A folding footpeg on a motorcycle swings on this pin, and riders take it out to change pegs.

- Datum: the outer face of one fork ear. The fork is 25 mm wide overall, with two 5.55 mm ears.
- Both ears and the 12.7 mm tongue between them have 9.525 mm holes, made for the common 3/8 inch pin.
- The pin must drop in from one side by hand, stay in through vibration, and come out with simple hand tools.
- It need not clamp the ears.
- Worst load: 7.4 kN across the pin at one ear, when the rider stands on the peg.
- Grease at assembly; rain and road salt afterwards.
- Yearly need: 4,000.

At 9.47 mm the pin slides into the 9.525 mm holes with 0.055 mm to spare. Its section of 70.4 mm² sees 7,400 / 70.4 = 105 MPa in shear.

Bending governs. From mid-ear to the tongue's face is up to 4 mm, so 7,400 x 4 / 83.4 mm³ gives about 355 MPa there. Mild steel would bend, so the pin is 42CrMo4, quenched and tempered, turned from bar.

A 12 mm head, 3.5 mm thick, stops it on one side. On the other a groove, 7 mm across its root and 0.95 mm wide, takes a standard 0.9 mm retaining clip that a screwdriver removes. The groove starts 25.3 mm from the head, which leaves 0.3 mm of float over the 25 mm fork. It lies outside the ears, clear of the bending.

A 1.5 mm tip beyond the groove backs the clip, and its 0.5 mm chamfer finds the holes. Zinc plating resists the salt and is thin enough for the fit.

CAD program (FreeCAD, mm):

```python
"""Hinge pin."""

import FreeCAD as App
import Part
from FreeCAD import Vector

EAR_W = 25
PIN_D = 9.47
PIN_HEAD_D, PIN_HEAD_H, PIN_TIP, PIN_FLOAT = 12, 3.5, 1.5, 0.3
GROOVE_D = 7
GROOVE_W = 0.95
GROOVE_AT = EAR_W + PIN_FLOAT
PIN_L = GROOVE_AT + GROOVE_W + PIN_TIP

pin = Part.makeCylinder(PIN_D / 2, PIN_L)
tip_edges = [e for e in pin.Edges if abs(e.CenterOfMass.z - PIN_L) < 1e-4]
pin = pin.makeChamfer(0.5, tip_edges)

groove_base = Vector(0, 0, GROOVE_AT)
groove = Part.makeCylinder(PIN_HEAD_D / 2, GROOVE_W, groove_base).cut(
    Part.makeCylinder(GROOVE_D / 2, GROOVE_W, groove_base)
)

head = Part.makeCylinder(PIN_HEAD_D / 2, PIN_HEAD_H, Vector(0, 0, -PIN_HEAD_H))
head_edges = [e for e in head.Edges if abs(e.CenterOfMass.z + PIN_HEAD_H) < 1e-4]
head = head.makeFillet(1, head_edges)

result = pin.cut(groove).fuse(head).removeSplitter()
Part.show(result)
```
